- Left side panel of the bell-shaped skirt round a robot's base. It comes off for service.
- Datum: floor level on the centre line; x to the left, y to the rear, z up.
- Outer surface: half width 318 mm up to z = 130, drawn in smoothly to 136 mm at z = 752.
- Front neighbour: meets it in the plane y = 20.
- Rear neighbours: door and hatch, along a line from y = 124 at z = 752 that runs 21 degrees rearward as it descends.
- A ledge is glued inside the rear edge from z = 590 to 740; the hatch and the top of the door rest on it.
- Toggle latches take M3 screws: three across the front seam at z = 304, 520 and 712, two across the rear at z = 340 and 570.
- A metal rim wraps the hem, with M4 screws at z = 66, y = 166 and 303, and a latch of its own at z = 80 by the front seam.
- Visitors lean on it with up to 150 N; at z = 633 two support arms, 20 mm wide, stand 1 mm off its inside, one across the front seam and one at y = 133.
- 10 a year, no laminating.

This is a large, smooth shell, nearly 700 mm high, with no inside detail. At ten a year, vacuum forming in ABS suits it, since it needs only a simple mould. The surface faces outward to the left everywhere, so the panel has no undercut and leaves the mould sideways.

The edges are trimmed on the router, 0.75 mm short of each seam line, measured along y, which gives a gap of 1.5 mm at the front and, since the seam leans, 1.4 mm at the rear. The bottom edge lies at z = 56, behind the rim.

The wall is 3 mm. That is just enough for M3 inserts 3 mm long, set in 4 mm holes, so the latches need no backing plates. Ten such holes serve three keepers at the front and two levers at the rear. Two more 4 mm holes give room to the tips of the rim latch's screws, and two 4.5 mm holes pass the hem screws. All are drilled in a jig after forming. Forming thins the sheet, so it must start thicker than 3 mm; a trial panel, measured at the insert holes, is to show by how much.

How far the panel gives under a 150 N hand between its supports is to be tested.

The part in FreeCAD (millimetres):

```python
"""Skirt left."""

import FreeCAD as App
import Part
from FreeCAD import Vector
from math import copysign, cos, degrees, hypot, radians, sin, tan

FAR = 600  # a cutter of this length passes through anything
SEAM_Y, SEAM_GAP, SKIRT_BOTTOM, SKIRT_TOP = 20, 1.5, 56, 752
SKIRT_WALL = 3
HEM_FRONT, HEM_REAR = ((420, 18), (248, 54), (370, 16)), ((258, 45), (378, 25), (590, 20))  # radius and angle, from the centre line; the front keeps its draft
HEM_FLAT, HEM_TAIL = 4, 22
SKIRT_ROWS = [(20, 318, 100, 100), (130, 318, 100, 100), (305, 309, 97, 92), (430, 294, 92, 81), (520, 272, 86, 69),
              (605, 239, 76, 56), (680, 195, 64, 42), (752, 136, 47, 28), (772, 116, 41, 23)]
REAR_SEAM_TOP_Y, REAR_SEAM_LEAN = 124, 21
RIM_SCREW_Z = 66
HEM_SCREWS, HEM_HOLE = (0.52, 0.76), 4.5  # shares of the run from the centre line
SIDE_LATCH_Z, REAR_LATCH_Z, RIM_LATCH_Z = (304, 520, 712), (340, 570), 80
LATCH_SCREW = 12
KEEPER_SCREW = 10
LATCH_HOLES, INSERT_HOLE = (((-3.5, 0), (4, 0)), ((0, -3.7), (0, 3.7))), 4  # lever, keeper


def sind(angle):
    return sin(radians(angle))


def cosd(angle):
    return cos(radians(angle))


X, Y, Z = Vector(1, 0, 0), Vector(0, 1, 0), Vector(0, 0, 1)


def blend(rows, at):
    """The row at a station, on curves that pass through the given rows and never overshoot them."""
    steps = [b[0] - a[0] for a, b in zip(rows, rows[1:])]
    rates = [[(v - u) / h for u, v in zip(a, b)] for a, b, h in zip(rows, rows[1:], steps)]
    slopes = [rates[0], *([2 * p * q / (p + q) if p * q > 0 else 0 for p, q in zip(a, b)] for a, b in zip(rates, rates[1:])), rates[-1]]
    k = min(max(sum(row[0] <= at for row in rows) - 1, 0), len(steps) - 1)
    h, t = steps[k], (at - rows[k][0]) / steps[k]
    return [(1 + 2 * t) * (1 - t) ** 2 * a + t * (1 - t) ** 2 * h * p + t * t * (3 - 2 * t) * b + t * t * (t - 1) * h * q
            for a, b, p, q in zip(rows[k], rows[k + 1], slopes[k], slopes[k + 1])]


def skin(rings, wall=0.0):
    """A solid lofted through flat, level rings of points; with a wall, the room inside it."""
    wires = []
    for i, ring in enumerate(rings):
        before, after, count = rings[max(i - 1, 0)], rings[min(i + 1, len(rings) - 1)], len(ring)
        centre, points = sum(ring, Vector()) * (1 / count), []
        for k, point in enumerate(ring):
            out = (ring[(k + 1) % count] - ring[k - 1]).cross(Z).normalize()
            out = out * copysign(1, out.dot(point - centre))
            run = after[k] - before[k]
            points.append(point - out * (wall * hypot(1, run.dot(out) / run.z)))
        curve = Part.BSplineCurve()
        curve.interpolate(Points=points, PeriodicFlag=True, Parameters=[float(k) for k in range(count + 1)])
        wires.append(Part.Wire([curve.toShape()]))
    return Part.makeLoft(wires, True, False, False, 8)


def hem_path(front):
    """Half of the hem from the centre line to the side seam, as straights and arcs: (start, heading, radius, angle or length)."""
    arcs, way = (HEM_FRONT, 1) if front else (HEM_REAR, -1)
    legs, x, y, heading = [], 0.0, 0.0, 0.0
    for radius, angle in arcs:
        legs.append([x, y, heading, 0, HEM_FLAT])
        x, y = x + HEM_FLAT * cosd(heading), y + HEM_FLAT * sind(heading)
        legs.append([x, y, heading, radius, angle])
        x, y, heading = x + radius * (sind(heading + angle) - sind(heading)), y + radius * (cosd(heading) - cosd(heading + angle)), heading + angle
    legs.append([x, y, heading, 0, HEM_TAIL])
    spare, depth = SKIRT_ROWS[0][1] - x - HEM_TAIL * cosd(heading), y + HEM_TAIL * sind(heading)
    legs[0][4] += spare
    return [(Vector(x + (spare if k else 0), SEAM_Y + way * (y - depth), 0), h, r, size)
            for k, (x, y, h, r, size) in enumerate(legs)]


def hem_length(leg):
    return leg[2] * radians(leg[3]) if leg[2] else leg[3]


def hem_point(front, share):
    """The point and the outward normal at a share of the hem's run from the centre line; negative shares lie on the robot's right."""
    way, legs = 1 if front else -1, hem_path(front)
    run = abs(share) * sum(map(hem_length, legs))
    for start, heading, radius, size in legs:
        length = hem_length((start, heading, radius, size))
        if run <= length + 1e-6:
            break
        run -= length
    turn = heading + degrees(run / radius) if radius else heading
    step = (radius * (sind(turn) - sind(heading)), radius * (cosd(heading) - cosd(turn))) if radius else (run * cosd(turn), run * sind(turn))
    side = copysign(1, share)
    normal = Vector(side * sind(turn), -way * cosd(turn), 0)
    return Vector(side * (start.x + step[0]), start.y + way * step[1], 0), normal


def skirt_body(wall=0.0):
    """The bell: the hem's outline, drawn in row by row."""
    shares = [k / 9 for k in range(-9, 9)]
    hem = [hem_point(False, share)[0] for share in shares[9:]] + [hem_point(True, -share)[0] for share in shares] + [hem_point(False, share)[0] for share in shares[:9]]
    rings = []
    low, high = SKIRT_ROWS[0][0], SKIRT_ROWS[-1][0]
    for z in [low + (high - low) * k / 25 for k in range(26)]:
        _, half, front, rear = blend(SKIRT_ROWS, z)
        rings.append([Vector(p.x * half / SKIRT_ROWS[0][1], SEAM_Y + (p.y - SEAM_Y) * (front if p.y < SEAM_Y else rear) / 100, z) for p in hem])
    return skin(rings, wall)


def on_surface(body, start, way):
    """Where a ray from inside leaves a body, and the outward normal there."""
    ray = Part.makeLine(start, start + way * FAR).common(body)
    point = max([v.Point for v in ray.Vertexes], key=lambda p: (p - start).dot(way))
    face = max(body.Faces, key=lambda f: f.Area)  # the skin, not its flat ends
    normal = face.normalAt(*face.Surface.parameter(point))
    return point, normal * copysign(1, normal.dot(way))


def rear_seam_y(z):
    return REAR_SEAM_TOP_Y + (SKIRT_TOP - z) * tan(radians(REAR_SEAM_LEAN))


def panel_outline():
    """The panel's limits, seen from the side."""
    gap, low, high = SEAM_GAP / 2, SKIRT_BOTTOM, SKIRT_TOP
    return [(SEAM_Y + gap, low), (rear_seam_y(low) - gap, low), (rear_seam_y(high) - gap, high), (SEAM_Y + gap, high)]


def latch_screws(body):
    """Point on the surface and normal of each latch screw: keepers along the side seam, levers along the rear seam."""
    levers, keepers = LATCH_HOLES
    lean = Y * cosd(REAR_SEAM_LEAN) + Z * sind(REAR_SEAM_LEAN)
    rows = [(z, SEAM_Y, Y, KEEPER_SCREW, keepers) for z in SIDE_LATCH_Z]
    rows += [(z, rear_seam_y(z), lean, -LATCH_SCREW, levers) for z in REAR_LATCH_Z]
    screws = []
    for z, y, seam, reach, holes in rows:
        point, normal = on_surface(body, Vector(0, y, z), X)
        across = (seam - normal * seam.dot(normal)).normalize()
        foot, out = on_surface(body, point + across * reach - normal * 20, normal)
        along = (across - out * across.dot(out)).normalize()
        screws += [(foot + along * u + out.cross(along) * v, out) for u, v in holes]
    return screws


def panel_holes(body):
    """Point on the outside, normal and diameter of each hole in the panel."""
    holes = []
    for share in HEM_SCREWS:
        point, normal = hem_point(False, share)
        holes.append((point + Z * RIM_SCREW_Z, normal, HEM_HOLE))
    holes += [(point, normal, INSERT_HOLE) for point, normal in latch_screws(body)]
    point, normal = hem_point(False, 1 - KEEPER_SCREW / sum(map(hem_length, hem_path(False))))
    holes += [(point + Z * (RIM_LATCH_Z + v), normal, INSERT_HOLE) for _, v in LATCH_HOLES[1]]  # room for the tips of the rim's screws
    return holes


def skirt_panel():
    body = skirt_body()
    corners = [Vector(0, y, z) for y, z in panel_outline()]
    limits = Part.Face(Part.makePolygon(corners + corners[:1])).extrude(X * FAR)
    panel = limits.common(body).cut(skirt_body(SKIRT_WALL))
    for point, normal, d in panel_holes(body):
        panel = panel.cut(Part.makeCylinder(d / 2, SKIRT_WALL + 4, point + normal * 2, normal * -1))
    return panel


result = skirt_panel()
Part.show(result)
```
